- Gives the customer's integrator a place to drill and tap M16 holes on site, for guides and sensors of up to 20 kg.
- Sits on the inner face of a gantry column, a painted square tube of 305 mm with a 12.7 mm wall. The face is flat over 254 mm of its width.
- Holes may fall anywhere from 800 to 960 mm above the floor.
- Each thread needs at least 20 mm of depth, and the drill shouldn't break into the tube.
- A gripper passes 127 mm from the column's face: stand out no more than 40 mm.
- 24 a year.

The tube's own 12.7 mm wall is too thin for 20 mm of M16 thread, so the column needs extra metal where the holes may come. A plate of 25.4 mm S235 gives that depth, with the tube's wall behind it for the drill's point.

At 230 mm wide it leaves 12 mm of flat on each side, enough for a fillet weld before the tube's corner starts to curve. At 240 mm high it covers the 160 mm band with 40 mm to spare above and below, so a hole at the limit still has metal round it.

It is flame cut, which suits this thickness and needs no tooling for two dozen a year. The corners have a 10 mm radius so that the weld can run round without a stop. There are no holes: their pattern belongs to the site.

The part in build123d (millimetres):

```python
"""Column pad, drawn lying on the face that is welded to the column.

y points up the column, and the origin lies 880 mm above the floor.
"""

from build123d import *

def facing(at, z, x=None):
    """The place whose z axis, and x axis if given, point these ways."""
    return Plane(origin=at, x_dir=x, z_dir=z).location


T25 = 25.4
FINE_PITCH = {33: 1.5, 36: 1.5}
PITCH = {3: 0.5, 4: 0.7, 5: 0.8, 6: 1, 8: 1.25, 10: 1.5, 12: 1.75, 14: 2, 16: 2, 20: 2.5, 24: 3, **FINE_PITCH}
LEAD_IN = 0.5
EDGE_BREAK = 0.3  # cut edges are dressed by hand, milled outlines by the chamfer mill
COLUMN_PAD = (230, 240)
ON_BASE = (Align.CENTER, Align.CENTER, Align.MIN)


def drill(table):
    """Cuts a hole table: clearance, reamed and bored holes, counterbores, and threads with their core holes."""
    for h in table:
        with Locations(*[facing(p, h.way) for p in h.at]):
            Cylinder(h.d / 2, h.depth + 0.1 * h.through, align=ON_BASE, mode=Mode.SUBTRACT)
            if h.kind == "tap" and not h.through:
                Cylinder(core_drill(h.d) / 2, h.depth + 3 * PITCH[h.d], align=ON_BASE, mode=Mode.SUBTRACT)
            if h.kind == "bore":
                Cone(h.d / 2 + LEAD_IN, h.d / 2, LEAD_IN, align=ON_BASE, mode=Mode.SUBTRACT)


def core_drill(m):
    return {8: 6.8, 12: 10.2}.get(m, m - PITCH[m])


size = COLUMN_PAD
radius = 10
t = T25
table = ()

with BuildPart() as part:
    with BuildSketch():
        RectangleRounded(*size, radius)
    extrude(amount=t)
    chamfer(part.edges().filter_by(Plane.XY), EDGE_BREAK)
    drill(table)

result = part.part
```
